Two of these gears sit face to face in the differential of a small toy vehicle. Each drives one half shaft. Distances are from the point where the gears' axes cross.

- The half shaft is a cross axle, 4.7 mm across with 1.8 mm arms. It ends 4.1 mm from the crossing point, and the gear must turn with it.
- Each meshes at a right angle with one 12-tooth, module 1 bevel gear of nylon (PA6), which turns loose between them; the ratio is 1:1.
- The cage's wall stands 7.5 mm away and takes the thrust. The cage is 14 mm wide inside.
- Torque: up to 0.15 N m on each half shaft if both wheels are blocked.
- It runs dry, and is fitted by hand through the cage's window. We need 40,000 a year.

A 1:1 mesh at a right angle means 12 teeth on a 45 degree cone. The back face stands 7.4 mm from the crossing point, only 0.1 mm off the cage wall, so thrust cannot push the gears far apart. The teeth are of full depth and stay in mesh over that play. They begin at 4.4 mm, so the axle reaches right through the gear.

Blocked wheels put 150/5.6 = 27 N on the teeth, about 28 MPa at the root over 3.4 mm of face. Acetal carries this and runs dry against the nylon gear.

The cross hole grips the axle over the 2.5 mm next to the back and widens slightly toward the teeth. That keeps the push-on force low enough for fingers.

Injection moulding forms teeth and key at once. The four gates stand on the back round the bore, where they cannot spoil a tooth. But the back runs on the cage wall, and on a flat back a gate's stub can stand out by more than the 0.1 mm of play there and jam the gear. So each gate has a dimple, 1.5 mm wide and 0.5 mm deep, centred 3.8 mm from the axis, and its stub stays below the back. Each dimple lies behind a tooth, in line with an arm of the cross hole, and leaves over 0.5 mm of acetal to the bore and to the tooth gaps.

The part in CadQuery (millimetres):

```python
"""Side gear."""

import math
import cadquery as cq

PITCH = 8
SEAM = 0.1  # play across the two loose tips of the axle, and allowance on the radius of the tip circle
DRAFT = 0.6  # degrees
CORE_DRAFT = 1  # degrees, on round cores
HOLE = 4.9
LAND = 5
RUNNING = 0.2
AXLE, ARM = HOLE - RUNNING, 1.8
CROSS_GRIP, KEY_PLAY = 0.06, 0.02  # a cross hole is that much tight on two tips of the axle, and that much loose on its flanks
PRESSURE = 20
THINNING = 0.15
BEVEL_ADDENDUM, BEVEL_DEDENDUM = 1, 1.25  # full depth, so that bevel gears stay in mesh when their thrust takes up the play
MITRE_TEETH = 12
MITRE_TOE, MITRE_BACK = 4.4, 7.4
GATES, GATE_AT, DIMPLE_D, DIMPLE_DEEP = 4, 3.8, 1.5, 0.5  # each gate's stub stays below the back, which runs on the cage wall


def lean(high, angle=DRAFT):
    return high * math.tan(math.radians(angle))


def cross_hole(long=PITCH):
    """Its middle grips two opposite tips of the axle and is clear of the other two, so that it can spring a little oval as the axle goes in.

    It flares towards its lower end and stops at the top of its land."""
    arm, flare = ARM + KEY_PLAY, (long - LAND) / 2

    def bar(across):
        side, wide = arm / 2, arm / 2 + lean(flare)
        slot = (
            cq.Workplane("YZ")
            .polyline([
                (-wide, -long / 2), (wide, -long / 2), (side, -LAND / 2),
                (side, LAND / 2), (-side, LAND / 2), (-side, -LAND / 2),
            ])
            .close()
            .extrude(across, both=True)
        )
        core = (
            cq.Workplane("XZ")
            .polyline([
                (0, -long / 2), (across / 2 + lean(flare, CORE_DRAFT), -long / 2),
                (across / 2, -LAND / 2), (across / 2, LAND / 2), (0, LAND / 2),
            ])
            .close()
            .revolve(360, (0, 0), (0, 1))
        )
        return slot.intersect(core)

    return bar(AXLE - CROSS_GRIP).union(bar(AXLE + SEAM).rotate((0, 0, 0), (0, 0, 1), 90))


def toothed(teeth, cone, height):
    """The section of a bevel gear, height from its apex: an involute outline with a tooth on +x."""
    spread = math.cos(cone)
    pitch = teeth / 2 / spread
    base, root, tip = pitch * math.cos(math.radians(PRESSURE)), pitch - BEVEL_DEDENDUM, pitch + BEVEL_ADDENDUM
    middle = (base + tip) / 2

    def involute(r):
        angle = math.acos(min(base / r, 1))
        return math.tan(angle) - angle

    def point(r, tooth, side):
        turn = 2 * math.pi * tooth / teeth + side * ((math.pi / 2 - THINNING) / (2 * pitch) + involute(pitch) - involute(r)) / spread
        radius = height * math.tan(cone + math.atan((r - pitch) * math.sin(cone) / (teeth / 2)))
        return (radius * math.cos(turn), radius * math.sin(turn))

    outline = cq.Workplane("XY", origin=(0, 0, height)).moveTo(*point(root, 0, -1))
    for k in range(teeth):
        outline = (
            outline.lineTo(*point(base, k, -1))
            .threePointArc(point(middle, k, -1), point(tip, k, -1))
            .lineTo(*point(tip, k, 1))
            .threePointArc(point(middle, k, 1), point(base, k, 1))
            .lineTo(*point(root, k, 1))
            .lineTo(*point(root, k + 1, -1))
        )
    return outline.close().val()


def bevel_teeth(teeth, mate, toe, back):
    """A bevel gear's toothed cone between two heights above its apex at the origin, cut to its tip circle."""
    cone = math.atan2(teeth, mate)
    blank = cq.Workplane("XY").circle(teeth / 2 + BEVEL_ADDENDUM * math.cos(cone) + SEAM).extrude(back)
    teeth_cone = cq.Solid.makeLoft([toothed(teeth, cone, h) for h in (toe, back)], True)
    return cq.Workplane(obj=teeth_cone).intersect(blank)


def side_gear():
    """A keyed mitre gear with a dimple for each gate in its back, behind a tooth."""
    more = lean(DIMPLE_DEEP, CORE_DRAFT)
    dimple = cq.Solid.makeCone(DIMPLE_D / 2 - more, DIMPLE_D / 2 + more, 2 * DIMPLE_DEEP)
    dimples = (
        cq.Workplane("XY", origin=(0, 0, MITRE_BACK - DIMPLE_DEEP))
        .polarArray(GATE_AT, 0, 360, GATES)
        .eachpoint(lambda loc: dimple.moved(loc), True)
    )
    return (
        bevel_teeth(MITRE_TEETH, MITRE_TEETH, MITRE_TOE, MITRE_BACK)
        .cut(cross_hole(2 * PITCH).translate((0, 0, MITRE_BACK)))
        .cut(dimples)
    )


result = side_gear()
```
